We need a low cross frame for the belly of a 15 kg drone that lands on a skid under its parachute. It ties the keel, two longerons and the pod's shell together.

Heights are from the skid's underside, widths from the centre line. The shell's inside lies at height 10 in the middle, 15 at 60 out, 26 at 90, 40 at 105 and 64 at 115. The keel is 36 wide with its top at 24, and ends at this frame. The longerons are 10 square, centred 46 out, with their tops at 66. An equipment tray lies on them just behind the frame, and a camera plate lies 3 mm in front, 8 above them. Nothing may stand above the longerons.

Touchdown is taken as 3.2 kN on the keel, shared by three frames. We build 150 a year.

About 1.1 kN comes up through the keel and has to reach a thin shell without a hard spot. A 6 mm plywood plate cut on the laser does this. Its curved edge follows the shell for about 120 mm a side, so the bond carries 1,070 N / (240 x 6 mm) = 0.7 MPa.

The outline is taken at the front face, where the pod is narrower, and leaves 0.18 mm for epoxy. The keel's notch is 36.2 wide and reaches 24.1, so the keel bears on the frame over its full width.

The longerons drop into open notches 10.3 wide. The top edge is at 64, 2 mm below their tops, so the frame never stands above them. Two 22 mm holes stand 72 out. No piece needs a tool, and a change of outline costs only a new cutting file.

The model, in OpenSCAD:

```openscad
// Floor frame, drawn flat: X runs across the pod from its centre line, Y up from the skid's underside, Z forward from the frame's rear face. In the pod's own functions Y runs aft and Z up.

$fn = 96;

SIDES = [-1, 1]; // right, left
BOND = 0.1;
SLIP = 0.15; // on each side, where a laser-cut piece slides onto a spar, tube or strip
NOSE_Y = -455;
NOSE_Z = 126;
POD_HALF = 121;
BELLY_Z = 8;
CROWN_Z = 333;
POD_WALL = 1.6;
POD_DRAFT = 3;
FRAME = 6;
FLOOR_FRAME_Y = -219;
LONGERON = 10;
LOWER_RAIL = [46, 66];
KEEL_HALF = 18;
KEEL_TOP = 24;
CURVE_STEPS = 16; // in each span of the outline
eps = 0.01;

module pane(x, y) {
    translate([x[0], y[0]]) square([x[1] - x[0], y[1] - y[0]]);
}

module holes(d, centres) {
    for (centre = centres) translate(centre) circle(d = d);
}

function swell(y, inset, length, power) =
    sqrt(1 - pow(1 - min((y - NOSE_Y - inset) / (length - inset), 1), power));

// Half width, bottom, top and fullness at y, forward of the pod's taper.
function pod_station(y, inset = 0) = [
    (POD_HALF - inset) * swell(y, inset, 260, 3.1),
    NOSE_Z - (NOSE_Z - BELLY_Z - inset) * swell(y, inset, 176, 3.2),
    NOSE_Z + (CROWN_Z - NOSE_Z - inset) * swell(y, inset, 560, 1.25),
    2.6 + 1.6 * swell(y, inset, 420, 2)
];

// A point of the left half, from the keel at -90 to the crown at 90.
function section_point(angle, station) =
    let (
        half = station[0], low = station[1], high = station[2], full = station[3],
        reach = pow(pow(abs(cos(angle)), full) + pow(abs(sin(angle)), full), -1 / full),
        x = half * reach * cos(angle)
    )
    [x, (low + high) / 2 + ((high - low) / 2 - x * tan(POD_DRAFT)) * reach * sin(angle)];

// Slope at the first of four points, on the cubic through them all.
function end_slope(p) =
    let (
        a = norm(p[1] - p[0]), b = norm(p[2] - p[1]), c = norm(p[3] - p[2]),
        d1 = (p[1] - p[0]) / a, d2 = (p[2] - p[1]) / b, d3 = (p[3] - p[2]) / c,
        e1 = (d2 - d1) / (a + b), e2 = (d3 - d2) / (b + c)
    )
    d1 - a * e1 + a * (a + b) * (e2 - e1) / (a + b + c);

// Slopes from point i to the last, for continuous curvature.
// The slope before i is u - v * the slope at i.
function slopes(p, h, last, i, u, v) =
    i == len(p) - 1 ? [last] :
    let (
        k = 2 * (h[i - 1] + h[i]) - h[i] * v,
        r = 3 * (h[i] / h[i - 1] * (p[i] - p[i - 1]) + h[i - 1] / h[i] * (p[i + 1] - p[i])),
        next_u = (r - h[i] * u) / k,
        next_v = h[i - 1] / k,
        rest = slopes(p, h, last, i + 1, next_u, next_v)
    )
    concat([next_u - next_v * rest[0]], rest);

// A smooth cubic curve through the points, spaced by their chords.
function spline(p) =
    let (
        n = len(p) - 1,
        h = [for (i = [0 : n - 1]) norm(p[i + 1] - p[i])],
        first = end_slope([for (i = [0 : 3]) p[i]]),
        last = -end_slope([for (i = [0 : 3]) p[n - i]]),
        m = concat([first], slopes(p, h, last, 1, first, 0))
    )
    concat([
        for (i = [0 : n - 1], j = [0 : CURVE_STEPS - 1])
            let (s = j / CURVE_STEPS, q = 1 - s)
            (1 + 2 * s) * q * q * p[i] + s * q * q * h[i] * m[i]
            + s * s * (3 - 2 * s) * p[i + 1] - s * s * q * h[i] * m[i + 1]
    ], [p[n]]);

// The pod's outline in a frame's plane.
module pod_section(y, inset) {
    station = pod_station(y, inset);
    half = spline([for (angle = [-90 : 9 : 90]) section_point(angle, station)]);
    polygon(concat(half, [for (i = [len(half) - 2 : -1 : 1]) [-half[i][0], half[i][1]]]));
}

// With notches for longerons and keel. It meets the shell at fit from its rear face.
module frame_outline(fit, top) {
    difference() {
        pod_section(FLOOR_FRAME_Y - fit, POD_WALL + 0.18);
        pane([-130, 130], [top, top + 300]);
        for (side = SIDES)
            pane([side * LOWER_RAIL[0] - LONGERON / 2 - SLIP, side * LOWER_RAIL[0] + LONGERON / 2 + SLIP],
                 [LOWER_RAIL[1] - LONGERON - BOND, LOWER_RAIL[1] + SLIP]);
        pane([-KEEL_HALF - BOND, KEEL_HALF + BOND], [-eps, KEEL_TOP + BOND]);
    }
}

linear_extrude(FRAME)
    difference() {
        frame_outline(FRAME, LOWER_RAIL[1] - 2);
        holes(22, [[-72, 42], [72, 42]]);
    }
```
